This wall closes the rear of the equipment bay in a walk-behind glass lifter and ties its boom column to the body: it stands on a floor 140 mm above the ground, leans back 15° against the column's 140 mm wide front face, and meets side plates whose inner faces are 307 mm either side of the middle. At rated load the column is pulled up with 45 kN, while a separate cross beam on the wall's front, 620 mm above the ground, takes the column's fore-and-aft moment to the sides. On each side lines of up to 14 mm pass through in twelve lanes, in two rows 24 mm apart, at 21 mm pitch, centred 168 mm from the middle and 730 mm up; the wall must stay inside a hood 778 mm high that slopes down at 45° from 253 mm off the middle, and 150 are needed a year.

A flat plate does this job, laser-cut from 10 mm S355 and welded to floor, column and sides. The 45 kN goes out through two side edges about 595 mm long, which is only 3.8 MPa, so stress does not set the thickness.

The plate is 614 mm wide to fill the space between the sides. It is 657 mm high along the slope, because 635 mm of upright height divided by cos 15° gives that length. The top corners are cut away to follow the hood.

Each bundle of lines measures 119 × 38 mm. One 140 × 56 mm opening per side takes it, with room for an edge trim and for threading hose ends through. Its corners have a 12 mm radius so the trim can follow them. The opening sits 611 mm up the slope, which is 730 mm above the ground. About 19 mm of plate remains above it, so the top edge stays closed.

The part in build123d (millimetres):

```python
"""Bulkhead, drawn flat: y runs up the slope from the floor, and z = 0 is the face against the column."""

import math
from build123d import *

BODY_HALF = 317
PLATE = 10
FLOOR_Z = 130
INSIDE, FLOOR_TOP = BODY_HALF - PLATE, FLOOR_Z + PLATE
COLUMN_LEAN = 15
HOSE_SLOT = (168, 730, 140, 56, 12)
HOOD_REAR = (1150, 780)
HOOD_FLAT = 253
HOOD_GAP = 3
SIDES = (-1, 1)
CUT = Mode.SUBTRACT


def sin(degrees):
    return math.sin(math.radians(degrees))


def cos(degrees):
    return math.cos(math.radians(degrees))


def tan(degrees):
    return math.tan(math.radians(degrees))


def outline(*corners):
    """A face through corners (x, y); a third number rounds that corner."""
    points, edges, ends = [Vector(c[0], c[1]) for c in corners], [], []
    for k, (corner, p) in enumerate(zip(corners, points)):
        a, b = (points[k - 1] - p).normalized(), (points[(k + 1) % len(points)] - p).normalized()
        r, half = corner[2] if len(corner) > 2 else 0, a.get_angle(b) / 2
        ends.append((p + a * (r / tan(half)), p + (a + b).normalized() * (r / sin(half) - r), p + b * (r / tan(half))) if r else (p, None, p))
    for k, (first, middle, last) in enumerate(ends):
        if middle:
            edges.append(Edge.make_three_point_arc(first, middle, last))
        if (ends[(k + 1) % len(ends)][0] - last).length > 1e-4:
            edges.append(Edge.make_line(last, ends[(k + 1) % len(ends)][0]))
    face = Face(Wire(edges))
    return face if face.normal_at().Z > 0 else -face


def end_wall(height, shoulder):
    """The outline of a wall across the body, under the hood's chamfers."""
    return outline((-INSIDE, 0), (INSIDE, 0), (INSIDE, height - shoulder), (HOOD_FLAT - 2 * HOOD_GAP, height, 5), (2 * HOOD_GAP - HOOD_FLAT, height, 5), (-INSIDE, height - shoulder))


y, z, *opening = HOSE_SLOT
with BuildPart() as plate:
    with BuildSketch():
        add(end_wall((HOOD_REAR[1] - 5 - FLOOR_TOP) / cos(COLUMN_LEAN), 62))
        with Locations(*[(s * y, (z - FLOOR_TOP) / cos(COLUMN_LEAN)) for s in SIDES]):
            RectangleRounded(*opening, mode=CUT)
    extrude(amount=PLATE)

result = plate.part
```
